A steel tube carries the elbow of a swinging arm. It is 20 × 30 mm outside with 3 mm walls and 4 mm outer corners. At its root a plate laps just one of the 30 mm sides, for about 35 mm, so all load leaves the tube through that side. This piece goes on the tube's open end there and must keep the section from being pushed out of square.

The tube sees up to 480 N along its length, 36 mm off its centreline, reversing up to 200 times a minute. A crank sweeps past 12 mm beyond the end. Tube, plate and this piece are painted together afterwards. We need 300 a year.

With load entering one wall only, the open end would lean into a lozenge at every stroke and work the lap's welds. A flat plate across the end stops that, because it is very stiff in its own plane; 2 mm is enough.

It is laser cut from mild steel to the tube's own outline, 20 × 30 with 4 mm corners, so it sits flush with the lapping plate. It is welded all round, to the tube and along the plate.

With 2 mm of thickness it stays 10 mm clear of the crank. There is a 3 mm vent hole in the middle.

The part in CadQuery (millimetres):

```python
"""Boom cap."""

import cadquery as cq

SHEET = 2
CAP_VENT = 3
BOOM = (20, 30, 3, 4)


section = BOOM

wide, high, _, r = section
cap = (
    cq.Workplane("XY")
    .rect(wide, high)
    .extrude(SHEET)
    .edges("|Z")
    .fillet(r)
    .faces(">Z")
    .workplane(origin=(0, 0, SHEET))
    .hole(CAP_VENT)
)

result = cap
```
